Each wheel of a 186 kg robot overhangs a side wall of only 1.5 mm steel. This piece reinforces the wall's inner face there. Datum: axle centre, x toward the hull's middle, z up, mm.
- A bearing housing passes through with a 62 mm spigot. It is held by four M8 screws, driven from outside, on an 80 mm circle at 45 degrees. No second spanner may be needed inside.
- Chain pull: up to 6.9 kN, along the hull, 50 inboard of the wall's outer face.
- Wheel load: 460 N, 87 outboard; double that when two wheels carry everything.
- Load can be led into the floor at z = -46 and a cross rib at x = -55. At two wheels, a drive tower's side plate also stands against this piece at x = 63.
- 800 a year, for all four wheels.

The chain sets the load: 6.9 kN x 50 mm = 345 N m tries to twist the housing out of the wall. Over screws 56.6 mm apart, in two pairs, that is about 3 kN a screw, too much to leave to 1.5 mm sheet.

I use 4 mm S355, laser cut and welded on. It reaches down to the floor and back to the cross rib, so its edges can be welded to both. Toward the middle it runs to 70 mm, which gives the tower's side plate something to stand on.

It is 150 mm high at the rib and slopes down to 66 mm at the other end, where less is needed.

The bore is 62.3 mm. Four 10.6 mm holes locate M8 weld nuts, so the screws need no spanner inside. The plate is flat and symmetric through its thickness, so turning it over suits the opposite hand.

CAD program (FreeCAD, mm):

```python
"""Doubler. Leads the wheel's overhung load into the floor and the cross rib, to which its edges are welded.

Drawn flat, from the axle's centre: x points toward the hull's middle, y is up (the brief's z), and z runs through the thickness.
"""

import math
import FreeCAD as App
import Part
from FreeCAD import Vector

TYRE_D = 395
AXLE_Z = TYRE_D / 2
SHEET = 1.5
FLOOR_Z = 150
INSIDE_Z = FLOOR_Z + SHEET
HOUSING_PCD = 80
HOUSING_HOLE = 62.3
DOUBLER_T, DOUBLER_H, DOUBLER_REACH = 4, 150, (55, 70)  # from the axle to the cross rib, and toward the middle
DOUBLER_TOP_W, DOUBLER_LOW_H = 40, 66
WELD_NUT = {8: (10.5, 14, 6.5), 10: (12.5, 17, 8)}  # DIN 929: pilot, across flats, height


def bolt_circle(diameter, start=45):
    return [(diameter / 2 * math.cos(math.radians(start + 90 * k)), diameter / 2 * math.sin(math.radians(start + 90 * k))) for k in range(4)]


(back, reach), floor = DOUBLER_REACH, INSIDE_Z - AXLE_Z
points = [
    Vector(-back, floor, 0),
    Vector(reach, floor, 0),
    Vector(reach, floor + DOUBLER_LOW_H, 0),
    Vector(DOUBLER_TOP_W - back, floor + DOUBLER_H, 0),
    Vector(-back, floor + DOUBLER_H, 0),
]
outline = Part.Face(Part.makePolygon(points + points[:1]))
doubler = outline.extrude(Vector(0, 0, DOUBLER_T))
corners = [e for e in doubler.Edges if e.BoundBox.ZLength > DOUBLER_T / 2]
doubler = doubler.makeFillet(5, corners)

holes = [Part.makeCylinder(HOUSING_HOLE / 2, DOUBLER_T + 2, Vector(0, 0, -1))]
for x, y in bolt_circle(HOUSING_PCD):
    holes.append(Part.makeCylinder(WELD_NUT[8][0] / 2 + 0.05, DOUBLER_T + 2, Vector(x, y, -1)))
doubler = doubler.cut(holes)

result = doubler
Part.show(result)
```
